At a robot's shoulder, a ball bearing sits on the end of the arm's stub shaft. Its inner ring must not creep off.

Requirements, measured from the bearing's outer face:
- Bearing bore 120. The inner ring's face reaches out to 139 diameter; the outer ring begins at 165 and moves against it.
- The shaft ends 0.2 mm below that face. It has three M8 threads, 14 deep, on a 100 circle at 0, 120 and 240°.
- A cover leaves a room 15 mm deep and 164 across, which must also take the screw heads.
- There is no steady axial load; the ring is already a press fit.
- Greased, closed room. Yearly need: 150.

With the ring already pressed on, this piece only has to block its way, so a flat disc is enough. Mild steel S235, laser cut, comes off the sheet finished, holes included.

The diameter is 134. That covers 7 mm of the inner ring all round its 120 bore, and stays inside the ring's 139 edge, so the disc never touches the outer ring.

Because the shaft ends 0.2 mm short, the disc meets the ring before the shaft, and the screws really clamp. At full torque, about 17 kN a screw, it bends through the 0.2 mm and touches the shaft at the screws, but goes on pressing on the ring like a spring. Thickness is 4 mm. With M8 heads of 8 mm the stack is 12 high, which leaves 3 mm under the cover, and an M8x16 screw gets 12 mm of thread. Three plain 9 mm holes on the 100 circle suffice, since nothing here needs centring.

The model, in CadQuery:

```python
"""Bearing retainer."""

import math
import cadquery as cq


class Bolts:
    """Socket screws in a pattern. Its plane is the joint face, with the heads one grip above it."""

    def __init__(self, spots, d, length, grip):
        self.spots = spots
        self.d = d
        self.length = length
        self.grip = grip


def polar(radius, angle):
    return radius * math.cos(math.radians(angle)), radius * math.sin(math.radians(angle))


def ring_of(pcd, count, first=0.5):
    """Even spots on a pitch circle, the first so many pitches from +x."""
    return tuple(polar(pcd / 2, 360 * (k + first) / count) for k in range(count))


CLEARANCE = {4: 4.5, 5: 5.5, 6: 6.6, 8: 9, 10: 11, 12: 13.5, 14: 15.5, 16: 17.5}
RETAINER_D, RETAINER_BOLTS = 134, Bolts(ring_of(100, 3, 0), 8, 16, 4)

retainer = (
    cq.Workplane("XY")
    .circle(RETAINER_D / 2)
    .pushPoints(RETAINER_BOLTS.spots)
    .circle(CLEARANCE[RETAINER_BOLTS.d] / 2)
    .extrude(RETAINER_BOLTS.grip)
)

result = retainer
```
